A robot's upper arm tube has to join the elbow housing, and this part is the link. z = 0 is the mouth of the housing's socket, and +z points into the tube.

The socket is 118 in diameter and 15 deep, with a 6.5 wall. It has 17 radial holes for M5x16 countersunk screws at mid-depth, 20° apart; a 5 mm dowel takes the 18th place. Outside, the housing is 134, and a rubber band on its last 15 mm needs something to stop against. The tube is 110 outside, starts at z = 26 and is bored to 101 for 46 mm, with a 3 mm chamfer at its mouth. Eight countersunk M6 holes, 45° apart and straddling the dowel, lie at z = 48.5.

Bending reaches 500 N m. A bundle of wires passes through. 500 a year.

Two spigots back to back do the job, turned in one piece from thick 6061 tube, so the wires keep a way of at least 82 mm.

The housing's end is a plug of 117.96 with a wall of 15, deep enough for blind M5 threads of 10.7. In bending the worst screw sees 2 x 500 / (17 x 0.059) = 1.0 kN. Friction grips 0.15 x 7 kN = 1.05, so these screws need their full tightening torque.

The other spigot is 100.8 in diameter and 45 long, which leaves 0.1 mm all round for adhesive. Behind the tube's chamfer 41 mm of it bonds, at 500,000 / (π x 50.5² x 41) = 1.5 MPa, and eight M6 screws back it up. At its root the nominal stress is only about 11 MPa, so a plain corner will do.

Between them a 134 collar stops the band, then falls to the tube's 110 in a rounded cone.

The part in build123d (millimetres):

```python
"""Elbow fitting."""

from math import radians, tan
from types import SimpleNamespace as Sizes
from build123d import *

UPPER_ARM = 930
EFFICIENCY = 0.8
SLIP = 0.04
TUBE_BOND = 0.2
DOWEL_GRIP = 0.03
LEAD = 0.5  # lead-in chamfer
G18, G12 = 9.73, 20.96  # G1/8 and G1/2, ISO 228
PITCH = {2: 0.4, 3: 0.5, 4: 0.7, 5: 0.8, 6: 1, 8: 1.25, G18: 0.907, 10: 1.5, 12: 1.75, G12: 1.814}
BAND_WALL = 1.5
CAP_SLANT = 14
CAP_TONGUE = 3
SHIM = 0.2
WAVE = 1
BEARING_LIP = 1.5
RETAINER_GROOVE = 1
SQUEEZED = 0.75
GLAND_WIDTH = 1.3
GLIDE_CORD = 2
GEAR_PILOT = 3
BOARD = 1.6
SPACER = 5
CODE_DISC = 1.5
CODE_HUB = 3.5
NOSE = 7
CLOCK_ANGLE = 90


def bolts(count, circle, d, length, start=0, dowel=0):
    return Sizes(count=count, circle=circle, d=d, length=length, start=start, dowel=dowel)


def joint_size(**sizes):
    """A joint's sizes and its stations along z, from the seam at the output (0) to the cap. The side port looks along +y.
    pad: a gap pad's length, width, radius and angle from the motor's socket. wave: the wave washer's strip, waves and newtons.
    retainer: the groove's diameter and the ring's radial wall. land: of the journal beyond that groove. cord: of the gear's O-rings."""
    s = Sizes(**sizes)
    s.shelf_z, s.cup_z = s.bearing_w + s.shelf, s.bearing_w + SHIM
    s.plate_z = s.bearing_w + s.cup_length
    s.spline_z = s.plate_z - s.spline_w
    s.can_z = s.plate_z + s.plate
    s.seal_z = s.plate_z + GEAR_PILOT
    s.wave_z = s.seal_z + s.seal_w + 1
    s.front_z = s.wave_z + WAVE
    s.stack_z = s.front_z + s.ball_w + 1.5
    s.stack_end = s.stack_z + s.stack
    s.wall_z = s.stack_end + s.winding + 1
    s.rear_z = s.wall_z + BEARING_LIP
    s.brake_z = s.rear_z + s.ball_w
    s.journal_end = s.brake_z + RETAINER_GROOVE + s.land
    s.brake_end = s.motor_ring_z = s.brake_z + s.brake_w
    s.nose_z, s.tail_z = s.spline_z - NOSE, s.motor_ring_z + CODE_HUB + CODE_DISC
    s.reader_z = s.tail_z + 1
    s.output_ring_z = s.reader_z + BOARD + 1
    s.deck_z = s.output_ring_z + 1
    s.board_z = s.deck_z + SPACER
    s.skirt_z, s.brake_lead_z = s.brake_z - s.ball_w - 1, s.brake_z + 3
    s.reader_d, s.reader_bolts = s.code_d + 12, bolts(3, s.code_d + 6.5, 2, 6, 60)
    s.boss_z = s.board_z + BOARD + s.post
    s.lead_z = s.stack_end + 2
    s.key_z = (s.spline_z + s.spline_w / 2, (s.journal_end + s.brake_end) / 2)
    s.lip = s.ball_d - (s.shoulder - s.journal)
    s.gland_w, s.gland_h = GLAND_WIDTH * s.cord, SQUEEZED * s.cord
    s.band_seat = s.neck - 2 * BAND_WALL
    s.rim_low = s.seam - s.barrel / 2 * tan(radians(CAP_SLANT))
    s.cap_seat, s.cap_seat_z = s.barrel - 1.5 * s.wall, round(s.rim_low) - CAP_TONGUE
    s.shims = dict(flange=(s.race, s.hub + 1, s.out_bolts), cup=(s.boss_d, s.bore + 0.2, s.cup_bolts),
                   shelf=(s.case_d, s.spigot + 0.2, s.ring_bolts), spline=(s.spline_d, s.gear_pilot + 2 * s.gland_w, s.gear_bolts))
    s.o_rings = dict(hub=(s.hub - 2 * s.cord - 0.5, s.cord), case=(s.spigot - 2 * s.cord - 0.5, s.cord), spline=(s.gear_pilot, s.cord), seam=(s.bearing_d, GLIDE_CORD))
    s.rpm = round(s.speed * s.ratio / 6)
    s.rated = min(round(s.motor_nm * s.ratio * EFFICIENCY), s.gear_nm)  # gear_nm is the gear's limit for average torque
    return s


LARGE = joint_size(  # J1 and J2
    name="Large", neck=172, barrel=184, off=5.5, step=(14, 34), blend=5, port=110, port_z=92, seam=168, top=210, edge=8,
    flange_metal="steel C45", wall=6, shelf=10, spigot=130, socket=156, flange=18, web=8, rim=16, seam_bolts=bolts(23, None, 6, 16, dowel=6),
    bearing_d=155, bearing_w=24, race=118, static_kn=48, bore=36, hub=50, ring_bolts=bolts(12, 142, 6, 40), out_bolts=bolts(8, 96, 10, 20),
    gear=45, ratio=160, teeth_d=114, cup_length=50, boss_d=74, boss=7, cup_bolts=bolts(8, 56, 10, 25, 22.5),
    spline_d=155, spline_w=19, gear_pilot=124, case_d=155, plate=6, gear_bolts=bolts(12, 140, 8, 50, 15),
    stator=115, stack=30, winding=6.5, air_gap=87, rotor_bore=72, slots=24, can_d=123, can_flange=8, lead_hole=12,
    shaft_bore=32, seat=45, journal=50, shoulder=54, ball_d=65, ball_w=7, seal_d=62, seal_w=5, key=(5, 12, 3), clip=(42.5, 1.75),
    wave=(0.6, 6, 250), retainer=(48.5, 3.2), land=4, cord=1.5, deck_grip=3.6,
    brake_d=120, brake_w=18, brake_plate=3.5, brake_bolts=bolts(3, 104, 4, 30, 30), carrier_d=131, pad=(24, 24, 52, 27), post_circle=83, post=30,
    tube=30, tube_bore=26, tail_d=37, nose_seal_d=37, code_d=66, board="Shoulder drive board", board_d=140, board_hole=34,
    sockets=dict(J1=(-31, 29), J2=(31, 29), J3=(0, -55.5), J4=(-42, -35), J5=(45, -38), J6=(61, -14)),
    motor_nm=6.4, amps=40, peak_amps=56, brake_nm=11, gear_nm=819, peak=1147, speed=120,
    grams=dict(outer=1250, inner=1650, spline=1050, cup=420, cam=620, stack=740, windings=540, rotor=410, ball=26, brake=960, disc=130, ring=50))
MIDDLE = joint_size(  # J3 and J4
    name="Middle", neck=134, barrel=142, off=3.5, step=(18, 34), blend=4, port=87, port_z=78, seam=142, top=200, edge=14,
    flange_metal="aluminium 7075-T6", wall=5, shelf=8, spigot=92, socket=118, flange=15, web=7, rim=15, seam_bolts=bolts(17, None, 5, 16, dowel=5),
    bearing_d=115, bearing_w=22, race=84, static_kn=29, bore=30, hub=40, ring_bolts=bolts(12, 102, 5, 35), out_bolts=bolts(8, 68, 6, 16),
    gear=32, ratio=120, teeth_d=81, cup_length=38, boss_d=56, boss=5, cup_bolts=bolts(8, 42, 8, 20, 22.5),
    spline_d=110, spline_w=14, gear_pilot=88, case_d=112, plate=5, gear_bolts=bolts(12, 100, 5, 35, 15),
    stator=85, stack=30, winding=5.5, air_gap=63, rotor_bore=51, slots=18, can_d=90, can_flange=6, lead_hole=10,
    shaft_bore=27, seat=35, journal=40, shoulder=43, ball_d=52, ball_w=7, seal_d=50, seal_w=4, key=(3, 10, 1.8), clip=(33, 1.5),
    wave=(0.5, 6, 220), retainer=(38.8, 3.2), land=3.5, cord=1, deck_grip=1.6,
    brake_d=88, brake_w=17, brake_plate=2.5, brake_bolts=bolts(3, 76, 3, 25, 30), carrier_d=98, pad=(13, 22, 41, 32), post_circle=83, post=35,
    tube=25, tube_bore=22, tail_d=32, nose_seal_d=32, code_d=56, board="Elbow drive board", board_d=116, board_hole=28,
    sockets=dict(J1=(-24, 24), J2=(24, 24), J3=(0, -39), J4=(-38, -35), J5=(37, -35), J6=(47, -21), J7=(-19, 38)),
    motor_nm=3, amps=18, peak_amps=29, brake_nm=6.5, gear_nm=281, peak=459, speed=150,
    grams=dict(outer=720, inner=800, spline=420, cup=170, cam=270, stack=400, windings=300, rotor=225, ball=16, brake=460, disc=70, ring=40))
SPIGOT_ROOT = 3  # the radius at the foot of the shoulder fitting's spigot; both mouths of the upper arm tube are chamfered to clear it
UPPER = Sizes(d=110, wall=5, seat=101, mouth=SPIGOT_ROOT, span=UPPER_ARM - LARGE.port - MIDDLE.port, ends=(20, 26), lap=45, bore=82, bolts=bolts(8, None, 6, 12), clamps=(100, 636), lugs=20)
ELBOW_COLLAR = MIDDLE.neck
UP = (Align.CENTER, Align.CENTER, Align.MIN)
DOWN = (Align.CENTER, Align.CENTER, Align.MAX)


def turn(*corners, at=Plane.XY, mode=Mode.ADD):
    """Revolves corners (diameter, z) about z; a third figure chamfers that corner, or rounds it if negative."""
    with BuildSketch(Plane(at.origin, at.x_dir, -at.y_dir)) as half:
        with BuildLine():
            Polyline([(c[0] / 2, c[1]) for c in corners], close=True)
        make_face()
        for d, z, size in (c for c in corners if len(c) == 3):
            corner = half.vertices().sort_by_distance((d / 2, z, 0))[0]
            chamfer(corner, size) if size > 0 else fillet(corner, -size)
    revolve(half.sketch, Axis(at.origin, at.z_dir), mode=mode)


def sideways(angle, radius, z):
    return Rot(0, 0, angle) * Pos(radius, 0, z) * Rot(0, 90, 0)


def around(b, d, z):
    """Even places round a diameter, of which a dowel takes one; z points outwards."""
    pitch = 360 / (b.count + bool(b.dowel))
    first = CLOCK_ANGLE + pitch if b.dowel else pitch / 2
    return [sideways(first + k * pitch, d / 2, z) for k in range(b.count)]


def plain(at, d, depth, through=True, sink=0, seat=None, ream=False):
    """Drilled holes; sink is a countersink's diameter, seat a counterbore's diameter and depth."""
    return Sizes(at=at, d=d, depth=depth, through=through, sink=sink, seat=seat, ream=ream, tap=0)


def tapped(at, d, depth, through=False, pitch=None, seat=None):
    pitch = pitch or PITCH[d]
    holes = plain(at, round((d - pitch) * 20) / 20, depth if through else depth + 2 * pitch, through, seat=seat)
    holes.tap, holes.tap_depth, holes.pitch = d, depth, pitch
    return holes


def drill(*patterns):
    for h in patterns:
        steps = [h.seat] * bool(h.seat) + [(h.tap, h.tap_depth) for _ in range(bool(h.tap))]
        if not (h.tap and h.through):
            steps.append((h.d, h.depth))
        with BuildPart(mode=Mode.PRIVATE) as cutter:
            for d, depth in steps:
                with Locations((0, 0, -depth)):
                    Cylinder(d / 2, depth + LEAD, align=UP)
            if h.sink:
                with Locations((0, 0, LEAD)):
                    Cone(0, h.sink / 2 + LEAD, h.sink / 2 + LEAD, align=DOWN)
        with Locations(*h.at):
            add(cutter.part, mode=Mode.SUBTRACT)


def spigot_holes(s, z):
    """The threads for a socket's screws, and the seat of its dowel."""
    b = s.seam_bolts
    return (tapped(around(b, s.socket, z), b.d, b.length - (s.band_seat - s.socket) / 2 + 1.5 * PITCH[b.d]),
            plain([sideways(CLOCK_ANGLE, s.socket / 2, z)], b.dowel - DOWEL_GRIP, b.dowel + 4, through=False, ream=True))


def lap(link, end):
    """The corners of the spigot that is bonded into the tube"""
    d, z = link.seat - TUBE_BOND, link.ends[end]
    return (d, z), (d, z + link.lap, 1), (link.bore, z + link.lap, 1)


def lap_holes(link, end):
    return tapped(around(link.bolts, link.seat, link.ends[end] + link.lap / 2), link.bolts.d, (link.seat - link.bore) / 2 + 1, through=True)


def plug_end(s):
    """The corners of the spigot that sits in a housing's port"""
    return (s.socket - 2 * s.rim, -s.flange, 1), (s.socket - SLIP, -s.flange, LEAD), (s.socket - SLIP, 0)


s = MIDDLE
with BuildPart() as part:
    turn(*plug_end(s), (ELBOW_COLLAR, 0, LEAD), (ELBOW_COLLAR, 8, -2), (UPPER.d, 16, -12), (UPPER.d, UPPER.ends[1]), *lap(UPPER, 1),
         (UPPER.bore, 30), (s.socket - 2 * s.rim, 24))
    drill(*spigot_holes(s, -s.flange / 2), lap_holes(UPPER, 1))

result = part.part
```
